Two of these lie end to end between the block of a press brake punch holder and the ram, and set its height. For each, in mm: x forward from the bend line, y up from the punch seat, z from its own mid-length.
- Ram: flat, at y=120, x=-20 to 20; 75 kN on each wedge.
- Block: 5° slope, falling forward through y=103.5 at x=0.
- Guides: two Ø8 m6 pins in the slope, 6 proud, at -12 and 2 along it, z=0. They also end the travel: 3 rearward, 0.8 forward.
- Dial at y=111: Ø13.4 collar from x=12 to 15, Ø9 neck in front. It moves along x only and is already in place when the wedge is fitted from below.
- Height range at least 0.3.
- Room: 75 along z; a plate stands at x=20.
- Oil, scale, a shaking ram. 3,000 a year.

A 5° slope turns 3.8 mm of travel into 3.8 x sin 5° = 0.33 mm of height. Squeezed between two faces, the wedge stays put down to a friction of tan 2.5° = 0.044, so the load doesn't drive the dial.

The top is 39 x 74.8 mm. Less chamfers and dial slot, 2,618 mm² remain: 75,000 / 2,618 = 29 MPa. C45 carries that without hardening. The wedge is milled, and both bearing faces are ground.

One slot underneath, 8.05 mm wide, runs over both pins and keeps the wedge square. The pins span 22 mm and the slot is 25.8 mm long, which gives the travel. It is 6.5 mm deep, so the pins never carry the 75 kN.

The T-slot opens upward, so the wedge can be lifted over the collar. It has 0.5 mm of room round collar and neck, because the wedge rises and falls while the dial doesn't. Along the dial the play is 0.2 mm. The front face stops at x = 19, leaving 0.2 mm to the plate at full forward travel.

The part in build123d (millimetres):

```python
"""Wedge."""

from math import radians, tan
from build123d import *

HEIGHT = 120  # punch seat to ram
BODY_EDGE = 1
TANG = 13
BLOCK_X, BLOCK_Y = 20, 103.5
SLOPE = 5
MOUNT_T = TANG
MOUNT_FACE = BLOCK_X + MOUNT_T
WEDGE_L, WEDGE_GAP, WEDGE_TRAVEL = 74.8, 1, (-3, 0.8)
KEY_D = 8
KEY_XS = (-12, 2)
KEYWAY_W, KEYWAY_DEPTH = 8.05, 6.5  # the slot over the two guide pins
KEYWAY_AT = (sum(KEY_XS) - sum(WEDGE_TRAVEL)) / 2
KEYWAY_L = KEY_XS[1] - KEY_XS[0] + KEY_D + WEDGE_TRAVEL[1] - WEDGE_TRAVEL[0]
DIAL_Y = 111
DIAL_NECK_D, COLLAR_AT, COLLAR_D, COLLAR_T = 9, 18, 13.4, 3  # the collar pushes and pulls the wedge
T_SLOT_PLAY, COLLAR_PLAY = 1, 0.1
T_SLOT_X = MOUNT_FACE - COLLAR_AT - COLLAR_T - COLLAR_PLAY
SLOPE_PLANE = Plane(Pos(0, BLOCK_Y) * Rot(Z=-SLOPE) * Rot(X=-90))


def slope_y(x):
    return BLOCK_Y - x * tan(radians(SLOPE))


WEDGE_X = BLOCK_X - WEDGE_GAP
WEDGE_SECTION = [(-BLOCK_X, slope_y(-BLOCK_X)), (WEDGE_X, slope_y(WEDGE_X)), (WEDGE_X, HEIGHT), (-BLOCK_X, HEIGHT)]

with BuildPart() as wedge:
    with BuildSketch():
        Polygon(*WEDGE_SECTION, align=None)
    extrude(amount=WEDGE_L / 2, both=True)
    chamfer(edges().filter_by(Axis.Y), BODY_EDGE)
    chamfer(faces().sort_by(Axis.Y)[-1].edges(), BODY_EDGE)
    with BuildSketch(SLOPE_PLANE):
        with Locations((KEYWAY_AT, 0)):
            SlotOverall(KEYWAY_L, KEYWAY_W)
    extrude(amount=KEYWAY_DEPTH, mode=Mode.SUBTRACT)
    # T-slot for the dial, open toward the ram
    for d, depth in ((COLLAR_D, COLLAR_T + 2 * COLLAR_PLAY), (DIAL_NECK_D, WEDGE_X - T_SLOT_X)):
        with BuildSketch(Plane.YZ.offset(T_SLOT_X)):
            SlotCenterPoint((HEIGHT, 0), (DIAL_Y, 0), d + T_SLOT_PLAY)
        extrude(amount=depth, mode=Mode.SUBTRACT)

result = wedge.part
```
